This bracket holds the right edge of a heat sink off the back sheet of a fan-cooled case. Take x from the sink's edge outward, y forward from the back sheet, z up from the sink's middle.

The sink's base lies between y 50 and 60 and is 109 high, with M4 threads in its edge at y 55, z ±25. Its pins point to the rear, and the cooling air rising between them should not escape sideways. Sink, switches and board weigh about 3 kg; half of that is yours.

A power lead, 7.6 across, hangs from a stud at y 92, z 5, just inside the sink's edge. It must be tied at z -64, on the inner side, because the cover slides past at x 10. Stay clear of the bare copper bar at y 90 to 92, which reaches down to z -11. The foot may only run inward. 3,000 a year.

Holding the sink and closing its side are the same wall, so one angle of 1.5 mm DC01 does both. It is 80 high, so it closes most of the sink's 109, and reaches 62 forward, just past the base. Two 4.5 holes take the M4 screws. The 18 wide foot turns inward and is spot-welded to the back sheet. The 15 N load acts in the plane of the wall, where the sheet is stiffest.

The lead needs support 30 further forward than the wall goes. An arm, 14 wide, therefore runs down from the wall's front corner and then forward to y 94. Going down first keeps it 46 below the bare copper bar. A slot of 6 x 2.5 near the tip takes a cable tie round the last 4 mm, and the lead lies on the inner face.

The arm is cut with the flat blank, so it needs no extra bend. Laser and brake suit the shape without a tool.

The part in CadQuery (millimetres):

```python
"""Right sink bracket.

The origin is the brief's, but y runs to the rear here, so forward is -y.
BACK_Y and SINK_Y alone are measured from the fans' axes, also to the rear.
"""

import cadquery as cq

CLEAR_M4 = 4.5
SHEET = 1.5
BEND_R = 1.5  # inside radius
BACK_Y = 67.5  # inside face
TIE_SLOT_L, TIE_SLOT_W, TIE_BAR = 6, 2.5, 4
SINK_Y = 7.5
SINK_BASE = 10
SINK_SCREW_PITCH = 50
BRACKET_L, BRACKET_FOOT, BRACKET_H = 80, 18, 62
ARM_W, ARM_R, ARM_REACH, ARM_DROP = 14, 3, 94, 64  # each bracket's arm braces a bar's lead: from the chassis, and below the sink's middle

BRACKET_HOLE_Y = SINK_Y + SINK_BASE / 2 - BACK_Y


def bracket_arm():
    """Runs down from a bracket's front corner, then forward; a cable tie goes through its slot and round its tip."""
    back = ARM_W - BRACKET_H
    bottom = -ARM_DROP - ARM_W / 2
    arm = (
        cq.Workplane("YZ")
        .polyline([
            (back, bottom),
            (back, bottom + ARM_DROP),
            (-BRACKET_H, bottom + ARM_DROP),
            (-BRACKET_H, bottom + ARM_W),
            (-ARM_REACH, bottom + ARM_W),
            (-ARM_REACH, bottom),
        ])
        .close()
        .extrude(SHEET)
        .edges("|X")
        .fillet(ARM_R)
    )
    slot = (
        cq.Workplane("YZ")
        .center(TIE_BAR + TIE_SLOT_W / 2 - ARM_REACH, -ARM_DROP)
        .slot2D(TIE_SLOT_L, TIE_SLOT_W, 90)
        .extrude(SHEET)
    )
    return arm.cut(slot)


# also a side wall of the sink's air duct
bracket = (
    cq.Workplane("XY")
    .polyline([
        (SHEET, -BRACKET_H),
        (SHEET, 0),
        (SHEET - BRACKET_FOOT, 0),
        (SHEET - BRACKET_FOOT, -SHEET),
        (0, -SHEET),
        (0, -BRACKET_H),
    ])
    .close()
    .extrude(BRACKET_L / 2, both=True)
    .edges("|Z")
    .edges(cq.selectors.NearestToPointSelector((0, -SHEET, 0)))
    .fillet(BEND_R)
    .edges("|Z")
    .edges(cq.selectors.NearestToPointSelector((SHEET, 0, 0)))
    .fillet(BEND_R + SHEET)
)
bracket = bracket.union(bracket_arm())

screw_holes = (
    cq.Workplane("YZ")
    .center(BRACKET_HOLE_Y, 0)
    .rarray(1, SINK_SCREW_PITCH, 1, 2)
    .circle(CLEAR_M4 / 2)
    .extrude(SHEET)
)

result = bracket.cut(screw_holes)
```
